Needed: the outer cover of a robot's right wheel arm, 300,000 a year. It shuts hair out of the gears, steadies their pins and forms the arm's outer pivot. Datum: pivot axis, x to the wheel axle, z outboard; the arm's rim lies at z = 16.2 mm.

- Steel pins end at z = 17, with chamfers of a tenth of their diameter: 2 mm at (15, 0), 3 mm at (33, 0) and 3 mm at (-6.7, -34.4), the last on a horn that the cover must also close.
- The gears on the first two end at z = 10.3 and 15.8.
- Gear journal at (57, 0): 7.8 across, to z = 18.
- Outer pivot seat: bore 8.2 in a fixed wall whose inner face is at z = 20.2.
- Screws of 2.2 with heads 1.8 high at (-10.4, 0) and (40.5, ±16.4).
- The pin at x = 33 presses with up to 40 N; the pivot carries up to 70 N when the arm is pulled down with full force.

Three pins and a journal must enter one plate, so exact holes for all of them would jam. I let the pin at x = 33, which carries the most, locate the lid in a round socket. The other two pins enter slots 0.5 mm longer that point at it.

The plate is 1.8 mm of moulded glass-filled nylon. The sockets are blind, so the pins cannot creep out. The loaded pin bears on only 0.4 mm of depth, between the socket's lead-in and its own chamfer: 40 N / (3 x 0.4 mm) is 33 MPa, which filled nylon stands. Bosses reach down to 0.2 mm from the first two gears and keep them in place.

The 8 mm pivot journal is cored to 4.4, so its wall stays near that of the plate. A 13 mm shoulder round it ends 0.3 mm from the fixed wall and takes side thrust. The screw heads are sunk by 0.4, which leaves nearly 0.8 mm to that wall.

The model, in FreeCAD:

```python
"""Right arm lid."""

import math
import FreeCAD as App
import Part
from FreeCAD import Vector

DRAFT = 0.6
SMALL_CLEAR = 2.5
LID_SLOT = 0.5
ARM_X = 132
ARM_L = 57
ARM_WIDE = 18
FIRST_AT, SECOND_AT = 15, 33
ARM_SCREWS, ARM_SINK = [(-10.4, 0), (40.5, 16.4), (40.5, -16.4)], 0.4
HORN_R, HORN_ANGLE = 35, 101
WELL_X = (111, 152.2)


def polar(r, angle, about=(0, 0)):
    return about[0] + r * math.cos(math.radians(angle)), about[1] + r * math.sin(math.radians(angle))


def disc(d, spot, z0, z1, draft=DRAFT):
    """A round prism from z0 to z1, narrowing by the draft."""
    height = abs(z1 - z0)
    base, way = Vector(*spot, z0), Vector(0, 0, 1 if z1 > z0 else -1)
    if not draft:
        return Part.makeCylinder(d / 2, height, base, way)
    return Part.makeCone(d / 2, d / 2 - height * math.tan(math.radians(draft)), height, base, way)


def link_wire(a, da, b, db, z):
    """Two circles and the tangents between them."""
    way = math.degrees(math.atan2(b[1] - a[1], b[0] - a[0]))
    spread = math.degrees(math.acos((da - db) / 2 / math.dist(a, b)))
    a1 = Vector(*polar(da / 2, way + spread, a), z)
    a2 = Vector(*polar(-da / 2, way, a), z)
    a3 = Vector(*polar(da / 2, way - spread, a), z)
    b1 = Vector(*polar(db / 2, way - spread, b), z)
    b2 = Vector(*polar(db / 2, way, b), z)
    b3 = Vector(*polar(db / 2, way + spread, b), z)
    return Part.Wire([
        Part.Arc(a1, a2, a3).toShape(),
        Part.LineSegment(a3, b1).toShape(),
        Part.Arc(b1, b2, b3).toShape(),
        Part.LineSegment(b3, a1).toShape(),
    ])


def link(a, da, b, db, z0, z1, draft=DRAFT):
    """The link at z0, drawn out to z1 and narrowing by the draft."""
    wire = link_wire(a, da, b, db, z0)
    if not draft:
        return Part.Face(wire).extrude(Vector(0, 0, z1 - z0))
    by = abs(z1 - z0) * math.tan(math.radians(draft))
    return Part.makeLoft([wire, link_wire(a, da - 2 * by, b, db - 2 * by, z1)], True, True)


def lead_in(d, spot, z, way, size=0.4):
    """A chamfer at the mouth z of a hole that runs that way."""
    return Part.makeCone(d / 2 + size, d / 2 - 0.2, size + 0.2, Vector(*spot, z), Vector(0, 0, way))


def slot(d, spot, datum, longer, z0, z1, draft=DRAFT):
    """A slot that points at the datum, or a disc at the datum itself."""
    if spot == datum:
        return disc(d, spot, z0, z1, draft)
    way = math.degrees(math.atan2(spot[1] - datum[1], spot[0] - datum[0]))
    return link(polar(-longer / 2, way, spot), d, polar(longer / 2, way, spot), d, z0, z1, draft)


def socket(d, spot, datum, longer, z0, z1, lead=0.3):
    """A blind hole or slot, with its lead-in at z0, for a pin that stands in another piece."""
    return [
        slot(d, spot, datum, longer, z0, z1, 0),
        slot(d + 2 * lead, spot, datum, longer, z0, z0 + lead + 0.2, 45),
    ]


HORN = polar(HORN_R, HORN_ANGLE)


def arm_plate(z0, z1):
    arm = link((0, 0), 27.8, (ARM_L, 0), 44.4, z0, z1)
    return arm.fuse(link((0, 0), 22, HORN, 10, z0, z1))


def make_left_arm_lid():
    pads = [
        disc(13, (0, 0), ARM_WIDE, WELL_X[1] - ARM_X - 0.3),
        disc(8, (0, 0), ARM_WIDE, 23.6, 0),  # journal
    ]
    pockets = [disc(4.4, (0, 0), 16.2, 21.4)]
    for spot, d, low, pin in (((FIRST_AT, 0), 5, 10.5, 2), ((SECOND_AT, 0), 6, 16, 3), (HORN, 7, 14.7, 3)):
        pads.append(slot(d, spot, (SECOND_AT, 0), LID_SLOT, 16.2, low))
        pockets += socket(pin + 0.05, spot, (SECOND_AT, 0), LID_SLOT, low, 17.1)
    pockets.append(disc(8, (ARM_L, 0), 16.2, ARM_WIDE, 0))
    pockets.append(lead_in(8, (ARM_L, 0), 16.2, 1, 0.3))
    for spot in ARM_SCREWS:
        pockets.append(disc(SMALL_CLEAR, spot, 16.2, ARM_WIDE, 0))
        pockets.append(disc(4.5, spot, ARM_WIDE, ARM_WIDE - ARM_SINK, 0))  # keeps the heads off the well's wall

    lid = arm_plate(16.2, ARM_WIDE)
    for solid in pads:
        lid = lid.fuse(solid)
    lid = lid.removeSplitter()
    for solid in pockets:
        lid = lid.cut(solid)
    return lid.removeSplitter()


part = make_left_arm_lid()

result = part.mirror(Vector(0, 0, 0), Vector(0, 1, 0))
Part.show(result)
```
